- Closes the bottom of a field robot's body against spray, and lies under a 21 kg battery.
- Datum: centre line x = 0, positive to the machine's left; y = 0 at the side walls' front, positive rearward.
- Two rails below, 30 wide, at x ±155. M8 bolts at y 17 and 684 on them, and at (0, -145). Nut heads 13 wide stand on the rails at y 52 and 242.
- Battery: 484 across, y 62 to 232.
- Frame above ends at x ±292, y 699.
- Nose: outside 270 wide at y -246, widening straight to 590 at y 0. Its edge seal needs 7 from that outside.
- Drive legs slide in from the sides, outward of x ±170: left y 253 to 390, right 380 to 517.
- Leg covers, M5: (241, 241), (241, 406), (-241, 364), (-241, 529).
- Skirts, M6: x ±191, y -80 and 47. Glands, M16: (±244, 45).
- 20 a year.

The rails do the carrying. The battery is a stiff box that spans both of them, so the floor can be a flat 2 mm sheet. Aluminium 5052 suits the spray, and laser cutting makes the odd outline and all the holes without tooling; black powder coat follows.

The sheet is 584 wide and about 938 long. Its front follows the nose about 7 mm inside the nose's outer face, which leaves the edge seal its room, toward the side walls too: the slanted edges run parallel to the nose as far as their rear corners at (±289.1, 3.8). With those corners at (±289, 2) they would come within 6.1 mm, 0.9 short.

The drives come in sideways, so their openings are notches that run out through the edge, not windows. Each is 151 long and begins at x 168, 2 mm inside the leg. The two are offset, as the legs are.

Holes of 14 mm clear the 13 mm nut heads, so the sheet lies flat on the rails. The bolts get 9 mm holes for M8, 6.6 for M6 and 5.5 for M5; the glands get 16.3.

The model, in build123d:

```python
"""Floor."""

import math
from build123d import *

X, Y, Z = Vector(1, 0, 0), Vector(0, 1, 0), Vector(0, 0, 1)
SIDES = (1, -1)
TUBE = 30
HALF = TUBE / 2
CLEAR = {3: 3.4, 4: 4.5, 5: 5.5, 6: 6.6, 8: 9, 10: 11, 12: 13.5}  # clearance holes, ISO 273
BODY_X = 295
BODY_REAR = 702
SKIN = 1.5
NOSE_X = 135
CHEEK_ANGLE = 57
CHEEK = (BODY_X - NOSE_X) / math.cos(math.radians(CHEEK_ANGLE))  # length of a slanted cheek
NOSE_Y = -CHEEK * math.sin(math.radians(CHEEK_ANGLE))
SKIRT_BOLTS = [(191, -80), (191, 47)]
FLOOR_GLAND = (244, 45)
RAIL_X = 155
FLOOR, NUT_HEAD = 2, 1.5
FRAME_X, FRAME_FRONT, FRAME_REAR = BODY_X - SKIN - NUT_HEAD, 2, BODY_REAR - SKIN - NUT_HEAD
PROP_Y = -145
CAGE_CROSS = (FRAME_FRONT + HALF, FRAME_REAR - HALF)
ROD_Y = (52, 242)
NOTCH, NOTCH_SCREWS = (-137, 14), (-144, 21)  # in the floor, from the sprocket's axis
NOTCH_SCREW_X = 241
FLOOR_GAP = 7  # from the slanted edges to the nose's outside
SPROCKET_Y = 385
LEG_X = RAIL_X + HALF


def at(point, way=Z, across=None):
    """A place whose z looks along way."""
    way = Vector(way).normalized()
    across = Vector(across or (Y if abs(way.X) > 0.9 else X))
    return Location(Plane(point, across - way * across.dot(way), way))


def polar(r, degrees):
    return r * math.cos(math.radians(degrees)), r * math.sin(math.radians(degrees))


def outline(corners, radius=0):
    """A face through corners (x, y) or (x, y, radius)."""
    if sum(a[0] * b[1] - a[1] * b[0] for a, b in zip(corners, corners[1:] + corners[:1])) < 0:
        corners = corners[::-1]
    points, bends = [Vector(c[0], c[1]) for c in corners], []
    for k, (p, c) in enumerate(zip(points, corners)):
        r, a, b = c[2] if len(c) > 2 else radius, (points[k - 1] - p).normalized(), (points[(k + 1) % len(points)] - p).normalized()
        half = math.radians(a.get_angle(b)) / 2
        bends.append([p + a * (r / math.tan(half)), p + (a + b).normalized() * (r / math.sin(half) - r), p + b * (r / math.tan(half))] if r else [p])
    edges = [Edge.make_three_point_arc(*b) for b in bends if len(b) > 1]
    edges += [Edge.make_line(a[-1], b[0]) for a, b in zip(bends, bends[1:] + bends[:1]) if (a[-1] - b[0]).length > 1e-6]
    face = Face(Wire(edges))
    return face if face.normal_at().Z > 0 else -face


def holes(d, spots):
    """Round holes in the sketch at hand."""
    with Locations(*spots):
        Circle(d / 2, mode=Mode.SUBTRACT)


def cheek(s=0, z=0, side=1, out=0):
    """A place on a slanted cheek, s behind the nose's corner; its z looks outward."""
    along, normal = Vector(polar(1, CHEEK_ANGLE)), Vector(polar(1, CHEEK_ANGLE - 90))
    p = Vector(NOSE_X, NOSE_Y, z) + along * s + normal * out
    return at((side * p.X, p.Y, z), (side * normal.X, normal.Y, 0), (along.X, side * along.Y, 0))


def on_cheek(s, side=1, out=0):
    return tuple(cheek(s, 0, side, out).position)[:2]


left = [(*on_cheek(4, 1, -FLOOR_GAP), 4), (*on_cheek(CHEEK, 1, -FLOOR_GAP), 0), (FRAME_X, FRAME_FRONT + 6, 0), (FRAME_X, FRAME_REAR, 3)]
with BuildPart() as floor:
    with BuildSketch():
        add(outline(left + [(-x, y, r) for x, y, r in left[::-1]]))
        for s in SIDES:  # the drives slide in from the sides
            add(outline([(s * x, SPROCKET_Y + s * y) for x, y in ((LEG_X - 2, NOTCH[0]), (BODY_X + 9, NOTCH[0]), (BODY_X + 9, NOTCH[1]), (LEG_X - 2, NOTCH[1]))], 2), mode=Mode.SUBTRACT)
            holes(CLEAR[8], [(s * RAIL_X, y) for y in CAGE_CROSS])
            holes(14, [(s * RAIL_X, y) for y in ROD_Y])  # round the rivet nuts' heads
            holes(CLEAR[6], [(s * x, y) for x, y in SKIRT_BOLTS])
            holes(CLEAR[5], [(s * NOTCH_SCREW_X, SPROCKET_Y + s * y) for y in NOTCH_SCREWS])
            holes(16.3, [(s * FLOOR_GLAND[0], FLOOR_GLAND[1])])  # gland M16
        holes(CLEAR[8], [(0, PROP_Y)])
    extrude(amount=FLOOR)

result = floor.part
```
